- Two legs of a toy spider that rock together beside a wheeled body and never carry it.
- Datum: the pair's upright pivot, 6.3 mm right of the body's centre plane. Heights are above the ground.
- Pivot: a fixed 2 mm steel dowel, free between faces at 9.15 and 15.2 mm.
- Drive: the rear pair, pivoted 8 mm behind, has an open slot 2.3 mm wide, centred 4 mm behind the datum, from 9.2 to 13.6 mm high. It rocks this pair 5 to 8° each way, depending on play, 1.6 times a second.
- Stops: fixed blocks start 3.5 mm inboard, with faces 2.1 mm ahead of and behind the pivot, from 12.3 to 15.2 mm high. Travel must end at 10°.
- Below the blocks: the left front pair's lever, up to 11.8 mm high, comes to 3.1 mm from the pivot. A sliding link works it, and the rear pair.
- Outlet: an arched gap in the body, from 4.3 mm ahead to 13.6 mm behind, shared with the rear pair. Its sill is 10.2 mm high; its roof rises from 14.8 mm in front to 19.9 mm near the rear.
- Reach: at least 73 mm outboard; feet 5 mm or more off the ground.
- Loads: up to 55 N at the slot if a leg is held; children push the legs.
- 200,000 a year.

Children will bend these legs, so I want a plastic that gives and returns: PP, with both legs and the hub in one moulding on a stepped parting.

The hub is 4.5 mm across with a 2.1 mm bore. Behind it a finger with a 2.2 mm round end works in the rear pair's slot with 0.1 mm of play. It is 5.8 mm high, up to the hub's top at 15 mm. Its neck is 1.6 mm wide where it enters the slot. From the hub out to 2.8 mm from the pivot it is 2.1 mm wide, and this root clears the rear pair's prongs at 10° by 0.1 mm. At 55 N, 1.7 mm from the hub, the root sees 94 / 4.26 = 22 MPa. The narrow part, 1.2 mm from the load, sees 66 / 2.47 = 27 MPa. PP yields at about 33. A neck 1.6 mm wide throughout and only as high as the slot, 4.4 mm, would see 94 / 1.88 = 50 MPa, and a stall would overload it by half. The neck is the pair's weak point, and still needs a stall test.

A heel 2.6 mm wide points inboard and meets the blocks at 10°. From there a push bends the leg and no longer loads the finger.

Each leg climbs to a knee 37 mm up, falls to a stepped ankle and runs out thin. The feet hang 6.8 mm up, and tilt on the dowel takes about 1.1 mm of that. The legs are solid, so the 5.6 mm knee may sink.

The part in CadQuery (millimetres):

```python
"""Right front legs."""

import math
import cadquery as cq

DRAFT = 0.7  # degrees, on ribs, posts and pockets
LEAD_IN = 0.3
RUN = 0.1  # moulded bores over steel pins, and the slots of the leg drive
POST_FRONT_Y = -38.3
POST_REAR_Y = -30.3
POST_D = 2
FRONT_HEADING = -27
LEG = [(0.6, 9.4, 12, 2.4), (4, 11.4, 15.3, 3.1), (10, 15.7, 21.1, 3.8), (16, 20, 27, 4.5), (22, 24.4, 32.8, 5.2), (25, 26.6, 35.5, 5.5), (26.7, 27.8, 36.8, 5.6), (28.3, 28.5, 37.2, 5.6),
       (30, 27.2, 36.8, 5.6), (31.5, 25.8, 35.5, 5.5), (34, 23.7, 32.6, 5.1), (37, 21, 28.8, 4.4), (40, 18.2, 24.8, 3.8), (43, 15, 21.2, 4.1), (44.8, 13.3, 19.2, 4.1)]
FOOT = [(42.8, 15.7, 20.4, 3.1), (45, 13.8, 18.3, 3.2), (49, 10.7, 14.5, 3.2), (54, 8.4, 11.7, 3), (59, 7.2, 10.2, 2.9), (64, 6.8, 9.5, 2.7), (69, 7.1, 9.5, 2.4), (72.4, 7.7, 9.6, 2),
        (73.5, 8.1, 9.5, 1.5), (73.9, 8.6, 9.2, 0.6)]
LEG_STATIONS = [0.6, 5, 12, 28.3, 44.8, 59, 73.9]
FRONT_LEGS = [[-0.3, 1.8, 0.4, -4.2, -4, -3.3, -4.9], [0.9, 3.9, 5.5, 9, 14.4, 17.7, 20.4]]  # place across at each station
HUB_D, HUB_BOTTOM, HUB_TOP = 4.5, 9.2, 15
FINGER_BALL, FINGER_NECK, FINGER_TOP = 2.2, 1.6, HUB_TOP  # front pair to rear pair
FINGER_ROOT = (2.1, 2.8)  # the neck's wider root, against a stall: width, and reach from the pivot, short of the rear pair's prongs
FINGER = (POST_REAR_Y - POST_FRONT_Y) / 2
HEEL = 4.5
HEEL_WIDTH = 2.6
HEEL_BOTTOM = 12.2


def tan(degrees):
    return math.tan(math.radians(degrees))


def ease(knots, values, at):
    """The value at a place on a smooth curve through the values that never overshoots them."""
    rates = [(b - a) / (v - u) for u, v, a, b in zip(knots, knots[1:], values, values[1:])]
    slopes = [rates[0], *(2 * p * q / (p + q) if p * q > 0 else 0 for p, q in zip(rates, rates[1:])), rates[-1]]
    k = min(max(sum(knot <= at for knot in knots) - 1, 0), len(rates) - 1)
    step = knots[k + 1] - knots[k]
    t = (at - knots[k]) / step
    return (1 + 2 * t) * (1 - t) ** 2 * values[k] + t * (1 - t) ** 2 * step * slopes[k] + t * t * (3 - 2 * t) * values[k + 1] + t * t * (t - 1) * step * slopes[k + 1]


def even(rows, count):
    """Rows at even steps through the given ones."""
    knots = [0]
    for a, b in zip(rows, rows[1:]):
        knots.append(knots[-1] + math.hypot(b[0] - a[0], max(abs(v - u) for u, v in zip(a[1:], b[1:]))))
    return [[ease(knots, column, knots[-1] * i / (count - 1)) for column in zip(*rows)] for i in range(count)]


def oval(middle, first, second):
    """A closed outline about middle with two half axes, starting at the end of the first."""
    rim = [cq.Vector(middle) + cq.Vector(first) * math.cos(k * math.pi / 6) + cq.Vector(second) * math.sin(k * math.pi / 6) for k in range(12)]
    return cq.Wire.assembleEdges([cq.Edge.makeSpline(rim, periodic=True, parameters=list(range(13)))])


def limb(rows, count):
    """A round limb along x, through upright oval sections."""
    sections = [oval((x, y, (low + high) / 2), (0, 0, (low - high) / 2), (0, width / 2, 0)) for x, y, low, high, width in even(rows, count)]
    return cq.Workplane(obj=cq.Solid.makeLoft(sections))


def post(x, y, d, root, tip):
    """A drafted round post or hole along z; d holds at its tip."""
    height = abs(tip - root)
    return cq.Workplane(obj=cq.Solid.makeCone(d / 2 + height * tan(DRAFT), d / 2, height, cq.Vector(x, y, root), cq.Vector(0, 0, tip - root)))


def leg(places):
    def rows(table):
        return [(s, ease(LEG_STATIONS, places, s), *rest) for s, *rest in table]

    return limb(rows(LEG), 36).union(limb(rows(FOOT), 30))


def hub_bore():
    """The hole for the post, with a lead-in at its mouth."""
    r = (POST_D + RUN) / 2
    return (
        cq.Workplane("XZ")
        .polyline([(0, HUB_BOTTOM), (r + LEAD_IN, HUB_BOTTOM), (r, HUB_BOTTOM + LEAD_IN), (r, HUB_TOP), (0, HUB_TOP)])
        .close()
        .revolve(360, (0, 0), (0, 1))
    )


def leg_pair():
    """A left-hand front pair about its post. Front and rear pair of a side gear together by a finger in a fork."""
    height = FINGER_TOP - HUB_BOTTOM
    finger = (
        cq.Workplane("XY", origin=(0, 0, HUB_BOTTOM))
        .moveTo(0, FINGER / 2).rect(FINGER_NECK, FINGER).extrude(height)
        .moveTo(0, FINGER_ROOT[1] / 2).rect(*FINGER_ROOT).extrude(height)
        .moveTo(0, FINGER).circle(FINGER_BALL / 2).extrude(height)
    )
    heel = (
        cq.Workplane("XY", origin=(0, 0, HEEL_BOTTOM))
        .moveTo(-HEEL / 2, 0)
        .slot2D(HEEL + HEEL_WIDTH, HEEL_WIDTH)
        .extrude(HUB_TOP - HEEL_BOTTOM)
    )
    pair = post(0, 0, HUB_D, HUB_BOTTOM, HUB_TOP).union(finger).union(heel)
    for places in FRONT_LEGS:
        pair = pair.union(leg(places).rotate((0, 0, 0), (0, 0, 1), FRONT_HEADING))
    return pair.cut(hub_bore())


result = leg_pair().mirror("YZ")
```
